We need a block that ties a thin plastic skirt to the steel chassis of a hospital robot. One sits on each diagonal. Datum: the robot's vertical axis and the chassis's top face. The chassis has an M5 thread 240 mm out on the diagonal. There the skirt's inner face stands 257 mm out; it leans inward 3 mm over 145 mm of height and curves round with a radius of 157 mm. Its lower rim is 1 mm above the chassis. The skirt is white, wiped daily, and must show no screws at these points. If the robot drives into something, its full thrust of 290 N may land on one block. The screw is driven from above. Four per robot, 1,200 a year.

The skirt may show no screw, so the block is bonded to it and screwed to the chassis. The bonding face must follow a curve that also leans. I sinter it in PA12, which gives that face without a tool.

The block is L-shaped. A 7 mm foot runs inward to 230 mm with a 5.5 mm hole at 240 mm. An upright, 30 mm wide and 34 mm high, starts at 248 mm, which leaves the screw's head and key free. Its outer face is set back 0.15 mm for glue.

The bond is about 30 × 33 mm, so 290 N loads it with 0.3 MPa. The weakest section is the foot beside the screw. With a lever of 14 mm the same load gives about 4.1 N m on 200 mm³, or 20 MPa, less than half of this nylon's strength.

CAD program (CadQuery, mm):

```python
"""Skirt block, in its place on the robot: z = 0 is the floor, and the chassis's top face lies at z = 76."""

import math
import cadquery as cq


def sin(angle):
    return math.sin(math.radians(angle))


def cos(angle):
    return math.cos(math.radians(angle))


WALL = 4
BOND = 0.15
BULGE, PLAN_ARC = 20, 15  # the base's corners stand this far outside its circle; half the angle of a side's arc
SKIRT_Z0, SKIRT_Z1, SKIRT_HALF0, SKIRT_HALF1 = 77, 222, 241, 238
PLATE = 6
CASTOR_H = 70  # total height, floor to plate top
CHASSIS_Z = CASTOR_H
CHASSIS_TOP = CHASSIS_Z + PLATE
BLOCK_R, BLOCK_W, BLOCK_H, BLOCK_FOOT = 240, 30, 34, 7  # skirt blocks, on the diagonals
CLEAR = {3: 3.4, 4: 4.5, 5: 5.5, 6: 6.6}  # clearance holes


def plan_radii(half, bulge):
    """Radius of a side and of a corner of the base's outline."""
    step = bulge / ((math.sqrt(2) - 1) * sin(PLAN_ARC) + cos(PLAN_ARC) - 1)
    corner = half - step * (1 + sin(PLAN_ARC) - cos(PLAN_ARC))
    return corner + step, corner


def skirt_half(z):
    return SKIRT_HALF0 + (SKIRT_HALF1 - SKIRT_HALF0) * (z - SKIRT_Z0) / (SKIRT_Z1 - SKIRT_Z0)


# The skirt's corner is a cone about a vertical axis on the diagonal
low, top = SKIRT_Z0 - 5, SKIRT_Z1
half_low, half_top = (skirt_half(z) - WALL - BOND for z in (low, top))
r_low, r_top = (plan_radii(half, BULGE)[1] for half in (half_low, half_top))
axis_x = half_low + BULGE - r_low
skirt_corner = (
    cq.Workplane("XZ")
    .polyline([(axis_x, low), (axis_x - r_low, low), (axis_x - r_top, top), (axis_x, top)])
    .close()
    .revolve(360, (axis_x, 0), (axis_x, 1))
)

# Drawn along +x, then turned onto the diagonal
foot = cq.Workplane("XY", origin=(BLOCK_R - 10, 0, CHASSIS_TOP)).box(
    40, BLOCK_W, BLOCK_FOOT, centered=(False, True, False)
)
upright = cq.Workplane("XY", origin=(BLOCK_R + 8, 0, CHASSIS_TOP)).box(
    20, BLOCK_W, BLOCK_H, centered=(False, True, False)
)
screw_hole = cq.Workplane("XY", origin=(BLOCK_R, 0, CHASSIS_TOP)).circle(CLEAR[5] / 2).extrude(1.5 * BLOCK_FOOT, both=True)

block = (
    foot.union(upright)
    .cut(screw_hole)
    .intersect(skirt_corner)
    .rotate((0, 0, 0), (0, 0, 1), 45)
)

result = block
```
